One shaft carries the armature of a 12 V window motor and the worm that drives its gear wheel. Positions run from the worm's middle toward the motor.

- Wheel: 73 right-hand teeth 1.5 mm thick, module 0.7, 14.5° flanks, pitch radius 25.63 mm, tip radius 26.47, axis 30.03 mm away, backlash 0.15. It must not drive the shaft back at a mesh friction of 0.1.
- Bushes: 5 mm bore, -23.5 to -17.5; 10 mm, 22.5 to 28.5, a steady with 0.2 mm of play, through which the worm is fitted; 7 mm, 95.7 to 103.7.
- Flat thrust stops at -24.3 and 104.1; end play 0.1 mm.
- Pressed on from the motor's end: commutator, 8.05 mm bore, 41 to 51.2; core, 7.01 mm bore, 59.1 to 84.1.
- Passed over the worm and glued on: sensor magnet, 9.85 mm bore, 29.4 to 35.1.
- Stall: 350 N thrust either way, 0.3 Nm torque, 3 Nm bending beside the worm.
- 6,700 rpm. 1,000,000 a year.

The wheel leaves the worm a pitch radius of 30.03 - 25.63 = 4.4 mm. One start then gives a lead angle of 4.6°, which locks at any mesh friction above 0.08.

The worm is 9.8 mm across, so it passes the steady bush, and the shaft steps down from there to both ends. Commutator and core slide over the thinner rear and bite on knurls 8.1 and 7.1 mm across; a shoulder at 41 stops the commutator.

The groove is 1.65 mm wide for the thick plastic tooth and its backlash, which leaves a thread of 0.56 mm. That asks for hard steel: C45, hardened by induction. A relief 6.5 mm across separates worm and steady journal. It is the weakest section, at 3,000 / 27 = 111 MPa.

Both ends are domed to a 15 mm radius, so thrust acts near the axis with little drag. The blank is cold headed, which wastes little steel; then come turning the relief, knurling, cutting the worm, hardening, grinding and polishing.

The part in CadQuery (millimetres):

```python
"""Shaft."""

from math import asin, cos, degrees, pi, radians, sqrt, tan
import cadquery as cq

MODULE = 0.7
FLANK = 14.5
WORM_R, WORM_TIP_R, WORM_ROOT_R = 4.4, 4.9, 3.3
LEAD_ANGLE = degrees(asin(MODULE / (2 * WORM_R)))
LEAD = pi * MODULE / cos(radians(LEAD_ANGLE))
TOOTH, BACKLASH = 1.5, 0.15  # the plastic tooth is thicker than the steel thread: 34 MPa at 9 Nm, 24 at the 6.4 Nm of a motor at 85 C
GROOVE = TOOTH + BACKLASH
WORM_HALF, RELIEF = 7, 4
TUBE_END, NECK_FACE, BAND_H = -32.3, 40.3, 6
FLANGE_AT = NECK_FACE + BAND_H
COMMUTATOR_AT = 41
CORE_AT = 59.1
SHEET = 1.6  # sheet of the motor's can, whose end carries the rear stop
BOSS_H = 60
TIP_D, MID_D, SHAFT_D, RUNNING, MID_PLAY = 5, 10, 7, 0.05, 0.2
DISC_T = 0.6
THRUST_L = 8
END_PLAY, END_DOME = 0.1, 15  # the front stop is a screw, run up to the shaft and backed off by the play; the radius of the shaft's ends
SHAFT_TIP = TUBE_END + THRUST_L + END_PLAY
SHAFT_END = FLANGE_AT + BOSS_H - SHEET - DISC_T
SHAFT_CONE, SHAFT_CHAMFER = 4, 0.5
LAMINATIONS = 50
LAMINATION_T = 0.5
CORE_L = LAMINATIONS * LAMINATION_T
KNURL_D, HUB_KNURL_D = 7.1, 8.1  # under the core and the commutator; knurls are drawn plain, at their crests
HEAD_H = 5.5
HOOK_GAP = 1.5
PLATE_T = 0.9
SLEEVE_H = PLATE_T + HEAD_H + HOOK_GAP  # an insulating sleeve round the shaft, from the core under the winding's head to the commutator
COMMUTATOR_L = CORE_AT - SLEEVE_H - COMMUTATOR_AT


def end_dome(r):
    """How far a domed end of the shaft falls back at radius r."""
    return END_DOME - sqrt(END_DOME ** 2 - r ** 2)


def shaft_profile():
    """(radius, z) from the rim of the tip's dome to that of the rear one."""
    tip, middle, rear, c = (TIP_D - RUNNING) / 2, (MID_D - MID_PLAY) / 2, (SHAFT_D - RUNNING) / 2, SHAFT_CHAMFER
    neck, shoulder, hub_end, core_end = WORM_ROOT_R - 0.05, WORM_HALF + RELIEF, COMMUTATOR_AT + COMMUTATOR_L, CORE_AT + CORE_L
    first, last = SHAFT_TIP + end_dome(tip - c), SHAFT_END - end_dome(rear - c)
    return [(tip - c, first), (tip, first + c), (tip, -WORM_HALF - SHAFT_CONE), (WORM_TIP_R, -WORM_HALF), (WORM_TIP_R, WORM_HALF - 2 * c), (WORM_TIP_R - 2 * c, WORM_HALF), (neck, WORM_HALF),
            (neck, shoulder), (middle - c, shoulder), (middle, shoulder + c), (middle, COMMUTATOR_AT), (HUB_KNURL_D / 2, COMMUTATOR_AT), (HUB_KNURL_D / 2, hub_end - 2 * c),
            (KNURL_D / 2, hub_end), (KNURL_D / 2, core_end), (rear, core_end + c), (rear, last - c), (rear - c, last)]


profile, slope = shaft_profile(), tan(radians(FLANK))
helix = cq.Wire.makeHelix(LEAD, LEAD, WORM_R).rotate(cq.Vector(0, 0, 0), cq.Vector(0, 0, 1), 180)
groove = (
    cq.Workplane("XZ")
    .polyline([(-r, side * (GROOVE / 2 + (r - WORM_R) * slope)) for r, side in ((WORM_ROOT_R, -1), (WORM_TIP_R + 0.3, -1), (WORM_TIP_R + 0.3, 1), (WORM_ROOT_R, 1))])
    .close()
    .sweep(helix, isFrenet=True)
)

tip_mid, rear_mid = profile[0][0] / 2, profile[-1][0] / 2
shaft = (
    cq.Workplane("XZ")
    .moveTo(0, SHAFT_TIP)
    .threePointArc((tip_mid, SHAFT_TIP + end_dome(tip_mid)), profile[0])
    .polyline(profile[1:], includeCurrent=True)
    .threePointArc((rear_mid, SHAFT_END - end_dome(rear_mid)), (0, SHAFT_END))
    .close()
    .revolve(360, (0, 0), (0, 1))
)
for k in range(-int((WORM_HALF + SHAFT_CONE) / LEAD) - 1, int(WORM_HALF / LEAD) + 2):
    shaft = shaft.cut(groove.translate((0, 0, (k - 0.5) * LEAD)))

result = shaft
```
